Two cables leave a motor through a plastic block screwed to a metal pedestal. I need the seal that keeps splashing water out, both round the cables and under the block. Work from the middle of the block's foot; forward is where the cables leave.

The block has a gabled pocket across the cables, from 6.2 to 2.8 forward: 19 wide at the foot, shoulders at 13.5, roof 13 wide and 18 up. Its underside has a rebate of 20.8 x 14.3, 1.55 deep, starting 6.1 forward. The pedestal's window is 17 x 9.5, centred 1.75 rearward, and must stay open.

Cables: 8 mm at x = -4, 6 mm at x = 5, both 12.5 up. The smaller one arrives with a wide plug already fitted, so it cannot be threaded through a hole. About 95 °C; 10,000 pieces a year.

A separate gasket and grommet would leave a joint between them just where water collects, so I mould both as one piece in nitrile.

The foot is 20.6 x 14.1 mm and 2 mm thick, so the 1.55 mm rebate squeezes its sides and back by 0.45 mm. At the front the rebate opens into the pocket, and there the pocket's roof presses the foot down through the wall. The foot has the window's own 17 x 9.5 mm opening. The wall is 3 mm thick and stands at the front of the foot. It is 0.5 mm wider and higher than its pocket, so the block presses it inward as it comes down.

The holes are 7.3 and 5.3 mm, 0.7 mm under the cables. Between them is a 2.7 mm web, which the cables squeeze to 2.0 mm, about a quarter. After moulding, a knife slit from each hole to the top lets the cables be laid in sideways. It removes no rubber, and the tapered pocket closes it again.

CAD program (CadQuery, mm):

```python
"""Cable seal."""

from math import radians, tan
import cadquery as cq

MOULD_DRAFT = 1
GASKET_T = 2
WINDOW_W = 17
WINDOW_L = 9.5
WINDOW_AT = 108.75
BLOCK_L = 18
BLOCK_H = 20
BLOCK_AT = 107
EXIT_H, SLEEVE_X, LEAD_SLEEVE_D, SIGNAL_X, SIGNAL_D = 12.5, -4, 8, 5, 6
BLOCK_WALL, ROOM_W, ROOM_TOP_W, ROOM_SHOULDER = 2, 19, 13, 13.5
JAW_T = 3
SEAL_W = 20.6
SEAL_L = 14.1
SEAL_WALL = 3
SEAL_GRIP = 0.7
SEAL_OVER = 0.5
SEAL_FRONT = JAW_T - BLOCK_L / 2


def lean(height, draft):
    return height * tan(radians(draft))


def gable(width, shoulder, top_width, height, draft, corner_r):
    """Front view of the seal's wall, gabled like the block's pocket."""
    side = width / 2 - lean(shoulder, draft)
    points = [
        (-width / 2, 0),
        (width / 2, 0),
        (side, shoulder),
        (top_width / 2, height),
        (-top_width / 2, height),
        (-side, shoulder),
        (-width / 2, 0),
    ]
    return cq.Sketch().polygon(points).vertices("not <Y").fillet(corner_r).reset()


# Foot gasket and two-hole grommet in one; the cables squeeze the web between its holes by a quarter
# After moulding, a knife slit (not drawn) is cut from each hole to the top: the cables are pressed in there, and the block's tapered pocket shuts the slits
wall = (
    cq.Workplane("XZ", origin=(0, SEAL_FRONT + SEAL_WALL, 0))
    .placeSketch(gable(ROOM_W + SEAL_OVER, ROOM_SHOULDER + SEAL_OVER, ROOM_TOP_W, BLOCK_H - BLOCK_WALL + SEAL_OVER, MOULD_DRAFT, 2))
    .extrude(SEAL_WALL)
)
window = (
    cq.Workplane("XY", origin=(0, WINDOW_AT - BLOCK_AT, 0))
    .rect(WINDOW_W, WINDOW_L)
    .extrude(GASKET_T)
    .edges("|Z")
    .fillet(1)
)
gasket = (
    cq.Workplane("XY", origin=(0, SEAL_FRONT + SEAL_L / 2, 0))
    .rect(SEAL_W, SEAL_L)
    .extrude(GASKET_T)
    .edges("|Z")
    .fillet(0.5)
    .cut(window)
)
cable_exits = (
    cq.Workplane("XZ")
    .moveTo(SLEEVE_X, EXIT_H)
    .circle((LEAD_SLEEVE_D - SEAL_GRIP) / 2)
    .moveTo(SIGNAL_X, EXIT_H)
    .circle((SIGNAL_D - SEAL_GRIP) / 2)
    .extrude(BLOCK_L / 2)
)

result = wall.union(gasket).cut(cable_exits)
```
